This deck closes the port hull of an unmanned catamaran. Datum: bow, hull centre line, skeg tips; y outboard; mm.
- Sheer: half-breadth 15, z 454 at x 30, to 206, z 353 aft. Hull rim: 8 below, 5 inside.
- Main deck z 445.
- Coamings 376 × 248 at x 1037, 1450, 1863, y 14; M4 hinge screws ±129, ±147 from their centres, y −141.
- Strut feet, 18 across, up to 0.56 kN each: x 812, 2113; y −134, 158.
- Bow ring: 195 spigot, x 447, z 534, tilted 3.4°.
- Cover boss 90 × 180 at x 2206; M4 at ±42, ±104.
- M20 socket 2410, −80; M22 button 2412, 148.
- Inboard side, z 408: M20 vents x 740, 1860; M32 x 930, 1450.
- M28 socket facing aft, x 2302, y 10, z 414; its 37 mm plug stays below deck.
- Sun, spray; 40 yearly.

A large, thin, weatherproof cover at 40 a year suits ASA, vacuum-formed at 3.5 mm over one plug, then routed and drilled in a jig.

The skirt reaches 38 mm below the sheer, so it laps the hull by 30 mm. It flares 1.5° downward, which releases it from the plug and leaves 1.5 mm for adhesive at the hull's rim, more at the hem.

Hatch openings are 378 × 250 mm, 1 mm clear of the coamings all round. The strut holes are 20 mm, which leaves a millimetre of sealant round each 18 mm foot.

The aft-facing socket sits in the front wall of a stern recess, 114 mm wide and 62 mm deep and open aft, so the plug lies below the deck and its cable leaves over the transom. The recess has 4° of draft and 12 mm edges. Ahead of the hatches the deck rises to carry the bow ring on a plain slope.

The part in build123d (millimetres):

```python
"""Port deck. The starboard deck is built first, with y outboard, and then mirrored: in the result y runs to starboard, so outboard is -y."""

from functools import cache
from math import acos, atan2, cos, hypot, pi, radians, sqrt, tan
from build123d import *

SIDES = (-1, 1)  # port, starboard
DOWN = (0, 0, -1)
AFT = (1, 0, 0)
TO_PORT = (0, -1, 0)
TO_STARBOARD = (0, 1, 0)
CLEARANCE = {3: 3.4, 4: 4.5, 5: 5.5, 6: 6.6, 8: 9, 10: 11}
WALL = 3.5
HULL_Y, DECK_Z = 490, 445
SKIRT = 38
SKIRT_DRAFT = 1.5
SHEER = [(30, 15, 454), (74, 41, 450), (142, 76, 442), (240, 115, 431), (350, 147, 418), (480, 173, 404), (640, 192, 390),
         (850, 202, 376), (1150, 205, 365), (1500, 206, 358), (1850, 206, 354), (2150, 206, 353), (2459, 206, 353)]
DECK_EDGE = [(66, 12, 570), (106, 27, 570), (168, 48, 570), (260, 75, 570), (365, 100, 570), (490, 121, 570), (645, 136, 570),
             (850, 144, 570), (1150, 148, 570), (1500, 150, 570), (1850, 150, 570), (2150, 150, 570), (2432, 150, 570)]
CHINE_R, STERN_R, DECK_EDGE_R = 14, 25, 15  # the chine's hard edge is rounded
FOREDECK = [(0, 496), (170, 517), (618, 544), (728, DECK_Z), (2600, DECK_Z)]  # x, z of the side view
FOREDECK_BLENDS = (1200, 70, 90)
RECESS_X, RECESS_W, RECESS_DEPTH, RECESS_OFF, RECESS_R, RECESS_EDGE_R = 2304, 114, 62, 10, 38, 12  # in the stern, for the thruster's plug
BOW_COVER_X = 447
BOW_HOLE_D = 198
PLATE_X = 2206
PLATE_R = (6, 8)
PLATE_BOSS = (90, 180, 8)
PLATE_SCREW_PITCH = (84, 208)
SINK_BOSS = (84, 152, 14)
LINK_SOCKET_AT, BUTTON_AT = (2410, -80), (2412, 148)  # x, outboard of the hull's centre line
PANEL_THREAD = 20
POWER_THREAD = 28
BUTTON_THREAD = 22  # M22x1 push buttons
BREATHER = (20, 26, 10)
BATTERY_VENT = (32, 40, 14)
BREATHER_X, BATTERY_VENT_X, VENT_Z = (740, 1860), (930, 1450), 408
STRUT_X = (812, 2113)
HATCH_PITCH, HATCH_OFF = 413, 14
HATCH_X = [1037 + k * HATCH_PITCH for k in range(3)]
LID_L = 388
LID_W = 260
LID_R = 20
DRAFT = 4
DECK_OPENING_IN = 5
HINGE_PITCH = 276
HINGE_OUT = 9
HINGE_LEAF = 2.5
HINGE_SCREWS = 18
HINGE_FOOT = 16
FOOT_HOLE_D = 20
POST_Y = 356
NODE_Y = 648
ON_BASE = (Align.CENTER, Align.CENTER, Align.MIN)


def toward(at, way, x=None):
    """The place at a point whose z points a given way."""
    return (Plane(at, x, way) if x else Plane(at, z_dir=way)).location


def corners(length, width):
    return [(i * length / 2, j * width / 2) for i in SIDES for j in SIDES]


def hole(d, at, depth, along=DOWN, **more):
    return {"at": tuple(at), "along": tuple(along), "d": d, "depth": depth, **more}


def clear(m, at, depth, along=DOWN):
    return hole(CLEARANCE[m], at, depth, along)


def placed(place, holes):
    """The holes as they lie in the frame in which that place is given."""
    turn = Location((0, 0, 0), place.orientation)
    return [{**h, "at": tuple((place * Pos(h["at"])).position), "along": tuple((turn * Pos(h["along"])).position)} for h in holes]


@cache
def hole_shape(d, depth, tap, tap_depth, countersink):
    """A hole along z, with its thread at the major diameter."""
    if tap and tap_depth >= depth:
        d, tap = tap, None
    mouth = [(tap / 2, 0), (tap / 2, tap_depth), (d / 2, tap_depth)] if tap else [(countersink / 2, 0), (d / 2, (countersink - d) / 2)] if countersink else [(d / 2, 0)]
    with BuildPart() as shape:
        revolve(half_section([(0, -0.5), (mouth[0][0], -0.5), *mouth[0 if countersink else 1:], (d / 2, depth), (0, depth)]))
    return shape.part


def drill(holes):
    """Cuts the holes from the part that is being built."""
    shapes = [hole_shape(h.get("ream", h["d"]), h["depth"], h.get("tap"), h.get("tap_depth"), h.get("countersink")) for h in holes]
    add([toward(h["at"], h["along"]) * shape for h, shape in zip(holes, shapes)], mode=Mode.SUBTRACT)


def half_section(points):
    """The section of a round piece from (radius, z) points; a third value is a chamfer, or a fillet if negative."""
    with BuildSketch(Plane.XZ) as section:
        with BuildLine():
            Polyline([p[:2] for p in points], close=True)
        make_face()
        for r, z, size in (p for p in points if len(p) == 3):
            corner = section.vertices().sort_by_distance((r, z))[0]
            chamfer(corner, size) if size > 0 else fillet(corner, -size)
    return section.sketch


def rod(d, low, high, at=(0, 0), mode=Mode.ADD):
    """A round feature along z on the part that is being built."""
    with Locations((*at, low)):
        Cylinder(d / 2, high - low, align=ON_BASE, mode=mode)


def slab(length, width, radius, low, high, at=(0, 0), mode=Mode.ADD):
    """A feature with round corners along z on the part that is being built."""
    with BuildSketch(Plane.XY.offset(low)) as outline:
        with Locations(at):
            RectangleRounded(length, width, radius)
    extrude(outline.sketch, amount=high - low, mode=mode)


def closed(line, nose=1.0):
    """A hull's line, from the middle of its round stem to the point where its round stern corner meets the transom."""
    points = [Vector(p) for p in line]
    first, along = points[0], entry(points).normalized()
    bulge = nose * first.Y * tan((pi / 2 - atan2(along.Y, hypot(along.X, along.Z))) / 2)
    return [Vector(first.X, 0, first.Z) - Vector(along.X, 0, along.Z).normalized() * bulge, *points, points[-1] + (STERN_R, -STERN_R, 0)]


def entry(points):
    """The way in which a line leaves the stem, for each mm along the hull."""
    a, b = (SHEER[k][0] - SHEER[0][0] for k in (1, 2))
    return ((points[1] - points[0]) * (b / a) - (points[2] - points[0]) * (a / b)) / (b - a)


def fair(line):
    """The curve of a line up to its last, straight run. All lines share the sheer's stations."""
    stations = [row[0] for row in SHEER[:-1]]
    run = (line[-2] - line[-3]) / (SHEER[-1][0] - stations[-1])
    return Edge.make_spline(line[1:-2], tangents=[entry(line[1:]), run], parameters=stations, scale=False)


def tangents(line):
    curve = fair(line).geom_adaptor()
    ways = [Vector(curve.DN(row[0], 1)).normalized() for row in SHEER[:-1]]
    return [Vector(TO_STARBOARD), *ways, ways[-1], Vector(TO_PORT)]


def panels(lines, k, j, along):
    """The ways across the panels that meet at point j of line k, the lower one first."""
    ways = [lines[i + 1][j] - lines[i][j] for i in (k - 1, k) if 0 <= i < len(lines) - 1]
    if k == 0 and lines[0][0].Z != lines[0][-1].Z:  # the keel's flat
        ways.insert(0, -entry(lines[0][1:]) if j == 0 else Vector(AFT if j > len(SHEER) else TO_STARBOARD))
    return [(way - along * way.dot(along)).normalized() for way in ways]


def inset(lines, wall):
    """The lines, lowest first, moved inward by a wall's thickness, with mitres between the panels."""
    moved = []
    for k, line in enumerate(lines):
        moved.append([])
        for j, along in enumerate(tangents(line)):
            normals = [along.cross(way) for way in panels(lines, k, j, along)]
            level = Vector(normals[0].X, normals[0].Y, 0)
            step = (normals[0] + normals[1]) / (1 + normals[0].dot(normals[1])) if len(normals) == 2 else level / level.dot(level)
            moved[k].append(line[j] + step * wall)
    return moved


def blend(lines, k, wall):
    """Three lines of an arc that takes the place of the edge along line k."""
    arc = [], [], []
    for j, along in enumerate(tangents(lines[k])):
        in_transom = k and j > len(SHEER)  # there the chine's arc lies flat
        low, high = panels(lines, k, j, Vector() if in_transom else along)
        turn = acos(min(low.dot(high), 1))
        reach = 9 if in_transom else max(CHINE_R * tan(turn / 2), 1.5) - wall * tan(turn / 2)
        middle = (high - low) * reach / (4 * cos(turn / 4) ** 2)
        for row, step in zip(arc, (-low * reach, middle, high * reach)):
            row.append(lines[k][j] + step)
    return arc


def ring(line):
    """The edges of a line and its mirror image, closed by a round stem and the transom."""
    flip = lambda p: Vector(p.X, -p.Y, p.Z)
    stem, first, *_, last, transom = line
    quarter = 4 * (sqrt(2) - 1) / 3
    corner = [last, last + Vector((transom.X - last.X) * quarter, 0), transom + Vector(0, last.Y - transom.Y, last.Z - transom.Z) * quarter, transom]
    side = lambda f: [fair([f(p) for p in line]), Edge.make_line(f(line[-3]), f(last)), Edge.make_bezier(*map(f, corner))]
    return [Edge.make_three_point_arc(flip(first), stem, first), Edge.make_line(transom, flip(transom)), *side(Vector), *side(flip)]


def planked(lines, wall=0, blended=0):
    """The solid whose ruled panels run between the lines; the edges along the lowest few are rounded."""
    lines = inset(lines, wall) if wall else lines
    levels = [[ring(row) for row in blend(lines, k, wall)] if k < blended else [ring(line)] for k, line in enumerate(lines)]
    faces = [Face.make_surface_from_curves(a, b) for low, high in zip(levels, levels[1:]) for a, b in zip(low[-1], high[0])]
    for rings in levels[:blended]:
        faces += Shell.make_loft([Wire([r[i] for i in (0, 2, 3, 4, 1, 7, 6, 5)]) for r in rings]).faces()
    for stem, _, *sides in (levels[0][0], levels[-1][0]):
        faces.append(Face(Wire([stem, Edge.make_line(stem @ 0, stem @ 1)])))
        faces += [Face.make_surface_from_curves(a, b) for a, b in zip(sides[:3], sides[3:])]
    return Solid(Shell(faces)).fix()


def beside_sheer(inward, drop=0.0, z=None, lean=0.0):
    """A line so far inside and under the sheer; with z, carried on from there to that level, leaning outward as it rises."""
    line = []
    for point, along in zip(closed(SHEER), tangents(closed([(x, b, 0) for x, b, _ in SHEER]))):
        level = point.Z - drop if z is None else z
        step = inward - (level - point.Z + drop) * tan(radians(lean))
        line.append(Vector(point.X + along.Y * step, point.Y - along.X * step, level))
    return line


def at_station(line, x):
    """Half breadth and height of a line at x."""
    point = fair(line).intersect(Plane.YZ.offset(x)).vertices()[0]
    return point.Y, point.Z


def at_height(low, high, z):
    return low[0] + (high[0] - low[0]) * (z - low[1]) / (high[1] - low[1]), z


def sheer_view(drop):
    ends = [(-80, SHEER[0][2] + 9), *((x, z) for x, _, z in SHEER), (2580, SHEER[-1][2])]
    return Edge.make_spline([Vector(x, z - drop) for x, z in ends])


@cache
def under_sheer(drop, half_width=500):
    """All that lies lower than so far under the sheer."""
    top = sheer_view(drop)
    with BuildPart() as below:
        with BuildSketch(Plane.XZ):
            with BuildLine():
                add(top)
                Polyline(top @ 1, ((top @ 1).X, 0), ((top @ 0).X, 0), top @ 0)
            make_face()
        extrude(amount=half_width, both=True)
    return below.part


def side_view(points, blends, wall, low):
    """What lies under a blended line of x, z, a wall's thickness down."""
    slopes = [(b[1] - a[1]) / (b[0] - a[0]) for a, b in zip(points, points[1:])]
    heights = [a[1] - m * a[0] - wall * hypot(1, m) for a, m in zip(points, slopes)]
    knees = [(c2 - c1) / (m1 - m2) for m1, m2, c1, c2 in zip(slopes, slopes[1:], heights, heights[1:])]
    line = [(x, m * x + c) for x, m, c in zip([points[0][0], *knees], slopes, heights)]
    line.append((points[-1][0], slopes[-1] * points[-1][0] + heights[-1]))
    with BuildSketch(Plane.XZ) as view:
        Polygon((line[0][0], low), (line[-1][0], low), *line[::-1], align=None)
        for (x, z), radius, m1, m2 in zip(line[1:], blends, slopes, slopes[1:]):
            fillet(view.vertices().sort_by_distance((x, z))[0], radius + (wall if m2 > m1 else -wall))
    return view.sketch


def rim_of(faces):
    """The edges round a patch of faces."""
    edges = [edge for face in faces for edge in face.edges()]
    return [edge for edge in edges if sum(edge.is_same(other) for other in edges) == 1]


def lid_outline(inward, z=0.0):
    with BuildSketch(Plane.XY.offset(z)) as outline:
        RectangleRounded(LID_L - 2 * inward, LID_W - 2 * inward, max(LID_R - inward, 7))
    return outline.sketch


def deck_lines(low=280):
    return [beside_sheer(0, 0, low, -SKIRT_DRAFT), closed(SHEER), closed(DECK_EDGE)]


HATCHES = [Pos(x, HATCH_OFF, DECK_Z) for x in HATCH_X]


@cache
def deck_body(wall):
    """The starboard deck as one solid; with a wall, the room under it."""
    sides, view = planked(deck_lines(280 - wall), wall), side_view(FOREDECK, FOREDECK_BLENDS, wall, 200)
    grown = wall * (1 / cos(radians(DRAFT)) - tan(radians(DRAFT)))
    with BuildPart() as recess:
        with BuildSketch(Plane.XY.offset(DECK_Z - RECESS_DEPTH - wall)):
            with Locations((RECESS_X + 200, RECESS_OFF)):
                RectangleRounded(400 + 2 * grown, RECESS_W + 2 * grown, RECESS_R + grown)
        extrude(amount=RECESS_DEPTH + 20, taper=-DRAFT)
        fillet(recess.edges().group_by(Axis.Z)[0], RECESS_EDGE_R + wall)
    with BuildPart() as deck:
        add(sides)
        extrude(view, amount=300, both=True, mode=Mode.INTERSECT)
        fillet(rim_of([f for f in deck.faces() if f.normal_at().Z > 0.6 and abs(f.center().Y) < 1]), DECK_EDGE_R - wall)
        add(recess.part, mode=Mode.SUBTRACT)
        fillet(deck.edges(Select.NEW), RECESS_EDGE_R - wall)
    return deck.part


HINGES = [Pos(side * HINGE_PITCH / 2, -LID_W / 2 - HINGE_OUT) for side in SIDES]
FOOT_HOLES = [clear(4, (side * HINGE_SCREWS / 2, -HINGE_FOOT, HINGE_LEAF), HINGE_LEAF) for side in SIDES]
HINGE_SEATS = [h for hinge in HINGES for h in placed(hinge * Pos(0, 0, -HINGE_LEAF), [{**h, "depth": WALL + 1} for h in FOOT_HOLES])]


def hatch_opening():
    with BuildPart() as opening:
        extrude(lid_outline(DECK_OPENING_IN), amount=12, both=True)
    return opening.part


RECESS_WALL = Location((RECESS_X - RECESS_DEPTH / 2 * tan(radians(DRAFT)), RECESS_OFF, DECK_Z - RECESS_DEPTH / 2), (0, 90 - DRAFT, 0))
PANEL_HOLE, BUTTON_HOLE, POWER_HOLE = ([hole(m + 0.5, (0, 0, 0), WALL + 1)] for m in (PANEL_THREAD, BUTTON_THREAD, POWER_THREAD))


def on_inboard_side(x, side=1):
    """The place of a vent on a deck, square to it."""
    def point(x, z):
        breadth, _ = at_height(at_station(closed(SHEER), x), at_station(closed(DECK_EDGE), x), z)
        return Vector(x, -side * breadth, z)

    aft, up = point(x + 1, VENT_Z) - point(x - 1, VENT_Z), point(x, VENT_Z + 1) - point(x, VENT_Z)
    return toward(point(x, VENT_Z), aft.cross(up) * side, aft)


STRUT_FEET = (POST_Y - HULL_Y, NODE_Y - HULL_Y)
DECK_HOLES = [
    *(clear(4, (PLATE_X + x, y, DECK_Z), WALL + 1) for x, y in corners(*PLATE_SCREW_PITCH)),
    *(h for hatch in HATCHES for h in placed(hatch, HINGE_SEATS)),
    *(hole(FOOT_HOLE_D, (x, y, DECK_Z), WALL + 1) for x in STRUT_X for y in STRUT_FEET),
    *(h for (m, *_), stations in ((BREATHER, BREATHER_X), (BATTERY_VENT, BATTERY_VENT_X)) for x in stations
      for h in placed(on_inboard_side(x), [hole(m + 0.5, (0, 0, 0), WALL + 1)])),
    *placed(Pos(*LINK_SOCKET_AT, DECK_Z), PANEL_HOLE),
    *placed(RECESS_WALL, POWER_HOLE),
    *placed(Pos(*BUTTON_AT, DECK_Z), BUTTON_HOLE),
]
PLATE_OPENING, SINK_OPENING = ((boss[0] + 2, boss[1] + 2, PLATE_R[1] + 1) for boss in (PLATE_BOSS, SINK_BOSS))


@cache
def make_starboard_deck():
    outside, below, room, opening = deck_body(0), under_sheer(SKIRT), deck_body(WALL), hatch_opening()
    with BuildPart() as deck:
        add(outside)
        add(below, mode=Mode.SUBTRACT)
        add(room, mode=Mode.SUBTRACT)
        with Locations(HATCHES):
            add(opening, mode=Mode.SUBTRACT)
        rod(BOW_HOLE_D, DECK_Z + 60, DECK_Z + 110, (BOW_COVER_X, 0), Mode.SUBTRACT)
        slab(*PLATE_OPENING, DECK_Z - 2 * WALL, DECK_Z + 1, (PLATE_X, 0), Mode.SUBTRACT)
        drill(DECK_HOLES)
    return deck.part


other = make_starboard_deck()
with BuildPart() as deck:
    add(other)
    mirror(about=Plane.XZ, mode=Mode.REPLACE)

result = deck.part
```
